- Closes the belt room on the right side of a welding robot's forearm against spatter and splashes (IP54), and comes off for belt changes.
- Datum: the forearm's flat joint face, at the wrist's bend axis; x forward, y up, z outward.
- The joint face's outline runs from x −442 to 52. It is about 146 mm high at the rear and 106 at the front, with a narrower waist between.
- M4 threads in the forearm at (−433, 50), (−431, −18), (−362, −37), (−232, −11), (−105, −24), (10, −44), (−15, 46), (−190, 66) and (−385, 92).
- Inside: a belt round a pulley at (0, 0), 74 mm across, and one at (−319, 55), 28 mm across. Pulleys and screw heads reach z 15.
- The joint closes on flange sealant, which isn't drawn.
- It bears no load but knocks against fixtures.
- 300 a year.

The cover is a long shallow dish with a curved outline and a flat rim that has to seal. Sheet would need a welded, trued edge all round; a sand casting in A356 gives the shape at once, and one milling pass makes the rim flat.

It stands 20 mm high with a 4 mm wall, so the inside is 16 mm deep and clears the highest screw head by about 1 mm. The sides slope by 6° and the outer edge has a 14 mm radius, which lets clamps and cables slide off.

Nine posts take the screws. Each is joined to the side wall, so it fills well in the mould and doesn't stand alone. The heads sit on seats only 7 mm above the joint, deep in the posts. Short screws then clamp solid metal and no head stands out.

The part in CadQuery (millimetres):

```python
"""Right belt cover."""

import math
import cadquery as cq

DRAFT = 1.5
STOCK = 3
FORK_BEAM_SIDE = 82
COVER = 20
COVER_WALL = 4
SLOPE = 6
FORK_SIDE = [(-444, -44, 24), (-345, -49, 100), (-235, -21, 100), (-170, -23, 100), (-105, -36, 200), (-45, -53, 80), (54, -59, 50), (54, 51, 50), (-100, 67, 300), (-280, 87, 150), (-335, 102, 60), (-444, 106, 24)]
COVER_SCREWS = [(-433, 50), (-431, -18), (-362, -37), (-232, -11), (-105, -24), (10, -44), (-15, 46), (-190, 66), (-385, 92)]
COVER_SEAT = 7
COVER_INSET = FORK_BEAM_SIDE * math.tan(math.radians(DRAFT))


def outline(corners, inset=0.0):
    """A wire with straight sides through (x, y, radius), anticlockwise, drawn in by inset."""
    points, turns = [cq.Vector(x, y, 0) for x, y, _ in corners], []
    for k, corner in enumerate(corners):
        a = (points[k] - points[k - 1]).normalized()
        b = (points[(k + 1) % len(points)] - points[k]).normalized()
        turn = math.atan2(a.cross(b).z, a.dot(b))
        inward = cq.Vector(-(a + b).y, (a + b).x, 0).normalized()
        point = points[k] + inward * (inset / math.cos(turn / 2))
        radius = corner[2] - math.copysign(1, turn) * inset
        run = radius * math.tan(abs(turn) / 2)
        middle = point + inward * math.copysign(radius / math.cos(turn / 2) - radius, turn)
        turns.append((point - a * run, middle, point + b * run))
    edges = []
    for k, (start, middle, end) in enumerate(turns):
        edges.append(cq.Edge.makeLine(turns[k - 1][2], start))
        edges.append(cq.Edge.makeThreePointArc(start, middle, end))
    return cq.Wire.assembleEdges(edges)


def rounded(width, height, radius, x=0, y=0):
    return [(x + i * width / 2, y + j * height / 2, radius) for i, j in ((-1, -1), (1, -1), (1, 1), (-1, 1))]


def drafted(corners, height, draft=DRAFT, inset=0.0):
    """A body that narrows from its parting plane."""
    narrower = inset + height * math.tan(math.radians(draft))
    top = outline(corners, narrower).moved(cq.Location(cq.Vector(0, 0, height)))
    return cq.Solid.makeLoft([outline(corners, inset), top], True)


def cover_shape(height, edge, wall=0):
    """A solid with the cover's outline, drawn in by wall: x forward, y up, z outward from the joint face."""
    body = drafted(FORK_SIDE, height, SLOPE, COVER_INSET + wall)
    return cq.Workplane(obj=body).faces(">Z").edges().fillet(edge)


def to_rim(rim, spot):
    """The shortest way from the spot to the rim."""
    point, vertex = cq.Vector(*spot, 0), cq.Vertex.makeVertex(*spot, 0)
    edge = min(rim.Edges(), key=lambda e: e.distance(vertex))
    if edge.geomType() == "LINE":
        start = edge.startPoint()
        along = (edge.endPoint() - start).normalized()
        return start + along * (point - start).dot(along) - point
    spoke = point - edge.arcCenter()
    return spoke * (edge.radius() / spoke.Length - 1)


def cover_core():
    rim = outline(FORK_SIDE)
    core = cover_shape(COVER - COVER_WALL, 10, COVER_WALL)
    for spot in COVER_SCREWS:  # posts, each joined to the wall
        place = cq.Plane(origin=(*spot, -STOCK), xDir=to_rim(rim, spot), normal=(0, 0, 1))
        post = drafted(rounded(30, 11, 5.4, 9.5), COVER + STOCK, draft=-2)
        core = core.cut(cq.Workplane(obj=post.moved(cq.Location(place))))
    return core


result = (
    cover_shape(COVER, 14)
    .cut(cover_core())
    .faces(">Z")
    .workplane(origin=(0, 0, 0))
    .pushPoints(COVER_SCREWS)
    .cboreHole(4.5, 8, COVER - COVER_SEAT)
)
```
